A pool robot's two motors and its board need a watertight housing, IP68. Datum: the pump's upright axis at pool-floor level; x toward the drive side, z up.

- Pump motor: 57 mm across, 100 mm long, shaft up, face at z = 138.
- Gearmotor: 43 x 92 mm, shaft toward +x at z = 58, face at x = 127.4.
- Each motor is bolted to a metal flange outside. The flange's square, 32.4 mm wide and 3.8 mm deep, reaches through the housing to the motor. Its 53 mm disc seals on the outside with an O-ring.
- Board: 84 x 54 mm, centred at x = −78, z = 36; plugs to z = 54.
- A lid with a cord seal closes the housing from below at z = 27.7. Four of its screws, at x = ±90, y = ±40.5, also hold the unit to the robot.
- M16 x 1.5 cable gland facing +x at z = 109.

Baskets stand at y = ±47, walls at x = ±146. The robot weighs only 0.8 kg in water, so trapped air matters. No unscrewing cores. 20,000 a year.

Air decides the shape. A plain box as tall as the pump motor would displace about 0.75 litre more than this one, nearly all the robot's weight in water. So the box steps: up to z = 70 over the board, 89 over the gearmotor, and a tower of 90 x 67 mm to 141 round the pump motor.

PC-ABS, moulded 3 mm thick, is stiff and tough enough for a screwed, sealed housing. The box is open below, so motors and board go in from one side.

Round the mouth runs a flange, 283 x 91 mm, with 18 screw bosses. Along the long sides they stand 35 to 45 mm apart, so the seal is pressed evenly, and gussets stiffen the flange between them.

Each motor flange has a square window with 0.15 mm of play and a flat seat, 54 mm across, for its O-ring. Three ribs back the gearmotor's face. One slide forms that seat and window, another the gland's boss, which is then drilled and tapped.

CAD program (CadQuery, mm):

```python
"""Motor box. Open below. The pump motor hangs in its tower; the gearmotor's shaft and the cable leave toward the drive side."""

from math import radians, tan
import cadquery as cq

DRAFT = 1
FINE_DRAFT = 0.6
PILOT = 2.8
BOSS = 7.5
PINION_Z = 58
WALL_IN = 146
CABLE_Z = 109
BOX_X, BOX_Y, BOX_WALL, BOX_TOP, WING_TOP = 131, 35, 3, 89, 70
TOWER_X, TOWER_Y, TOWER_TOP = 45, 33.7, 141
FLANGE = (141.5, 45.5)
BOX_JOINT_Z = 27.7
BOX_BOSS_Z = 39
BOX_SCREWS = [(x, y) for x in (-125, -45, 0, 45, 125) for y in (-40.5, 40.5)] + [(x, y) for x in (-135.5, 135.5) for y in (-32, 32)]
BOX_MOUNTS = [(x, y) for x in (-90, 90) for y in (-40.5, 40.5)]
GUSSETS_X = (-107.5, -67.5, -22.5, 22.5, 67.5, 107.5)
KEY_W = 32.4
KEY_R = 3.8
KEY_H = 3.8
DISC_D = 53
NOSE_H = 18.6
CAST_DRAFT = 1.5
GEARMOTOR_D = 43
GEARMOTOR_X = WALL_IN - NOSE_H
SEAT_X = GEARMOTOR_X + KEY_H
PUMP_Z = TOWER_TOP - BOX_WALL
GLAND_X = 52
GLAND_THREAD = 16


def oblong(length, width, r):
    """A rectangle with rounded corners."""
    return cq.Sketch().rect(length, width).vertices().fillet(r)


def prism(length, width, r, z0, z1, x=0, draft=FINE_DRAFT):
    """The rounded rectangle at z0 drawn up to z1, narrowing by the draft."""
    return cq.Workplane("XY", origin=(x, 0, z0)).placeSketch(oblong(length, width, r)).extrude(z1 - z0, taper=draft)


def box_body(depth=0):
    """Low over the board, higher over the gearmotor, and a tower round the pump motor: it holds little air."""
    x, width, r = BOX_X - depth, 2 * (BOX_Y - depth), 10 - depth
    low = prism(2 * x, width, r, BOX_JOINT_Z, WING_TOP - depth)
    high = prism(x, width, r, BOX_JOINT_Z, BOX_TOP - depth, x / 2)
    tower = prism(2 * (TOWER_X - depth), 2 * (TOWER_Y - depth), r, WING_TOP - BOX_WALL - 1, TOWER_TOP - depth)
    return low.union(high).union(tower)


def flange_key(place, play=0):
    """The motor flange's square, or the box's window for it, from the motor's face outward."""
    return (
        place.workplane(offset=KEY_H)
        .placeSketch(oblong(KEY_W + 2 * play, KEY_W + 2 * play, KEY_R + play))
        .extrude(-(KEY_H + play * 5), taper=CAST_DRAFT)
    )


MOTOR_PLACES = [
    cq.Workplane("YZ", origin=(GEARMOTOR_X, 0, PINION_Z)),
    cq.Workplane("XY", origin=(0, 0, PUMP_Z)),
]
SEAT_W = DISC_D + 1

flange = BOX_JOINT_Z + BOX_WALL
seat_top = PINION_Z + SEAT_W / 2

box = box_body().union(prism(2 * FLANGE[0], 2 * FLANGE[1], 12, BOX_JOINT_Z, flange, draft=0))

root = BOX_Y - 1.5
for way in (1, -1):
    for x in GUSSETS_X:
        box = box.union(
            cq.Workplane("XY", origin=(x, way * (root + 5.5), flange))
            .rect(2, 11)
            .workplane(offset=20)
            .center(0, -way * 4.75)
            .rect(1.5, 1.5)
            .loft(ruled=True)
        )

box = box.union(
    cq.Workplane("XY", origin=(0, 0, flange))
    .pushPoints([(x, y - 4.5 * y / abs(y)) for x, y in BOX_SCREWS + BOX_MOUNTS if abs(x) < BOX_X - 10])
    .rect(1.8, 4.6)
    .extrude(BOX_BOSS_Z - 1 - flange, taper=DRAFT)
)
box = box.cut(box_body(BOX_WALL))
box = box.union(
    cq.Workplane("XY", origin=(0, 0, flange))
    .pushPoints(BOX_SCREWS + BOX_MOUNTS)
    .circle(BOSS / 2)
    .extrude(BOX_BOSS_Z - flange, taper=FINE_DRAFT)
)
box = box.cut(
    cq.Workplane("XY", origin=(0, 0, BOX_JOINT_Z))
    .pushPoints(BOX_SCREWS + BOX_MOUNTS)
    .circle(PILOT / 2)
    .extrude(BOX_BOSS_Z - BOX_JOINT_Z, taper=FINE_DRAFT)
)

# seats and windows of the motor flanges; the gearmotor's face lies on three ribs
box = box.union(
    cq.Workplane("XY", origin=(0, 0, TOWER_TOP))
    .circle(SEAT_W / 2)
    .extrude(PUMP_Z + KEY_H - TOWER_TOP, taper=FINE_DRAFT)
)
box = box.union(
    cq.Workplane("YZ", origin=(BOX_X - 1.5, 0, (seat_top + flange - 1) / 2))
    .rect(SEAT_W, seat_top - flange + 1)
    .extrude(SEAT_X - (BOX_X - 1.5))
)
for y, reach in ((-19, 10), (0, GEARMOTOR_D / 2), (19, 10)):
    box = box.union(
        cq.Workplane("XY", origin=(GEARMOTOR_X + 1, y, PINION_Z - reach))
        .rect(2, 4)
        .extrude(BOX_TOP - 2 - (PINION_Z - reach))
    )
for place in MOTOR_PLACES:
    box = box.cut(flange_key(place, 0.15))

# ramps that give the slides under seat and boss their draft
for x0, x1, z, half in ((TOWER_X - 2, BOX_X - 1, BOX_TOP, 12.5), (BOX_X - 1, FLANGE[0], flange, SEAT_W / 2 + 0.6)):
    box = box.union(
        cq.Workplane("XZ")
        .polyline([(x0, z - 1), (x1, z - 1), (x1, z), (x0, z + (x1 - x0) * tan(radians(DRAFT)))])
        .close()
        .extrude(half, both=True)
    )

# boss of the cable gland, tapped M16 x 1.5
box = box.union(
    cq.Workplane("YZ", origin=(TOWER_X - 1.8, 0, CABLE_Z))
    .circle(22.5 / 2)
    .extrude(GLAND_X - (TOWER_X - 1.8), taper=FINE_DRAFT)
)
box = box.cut(
    cq.Workplane("YZ", origin=(TOWER_X - 5, 0, CABLE_Z))
    .circle(GLAND_THREAD / 2)
    .extrude(GLAND_X - (TOWER_X - 5))
)

result = box
```
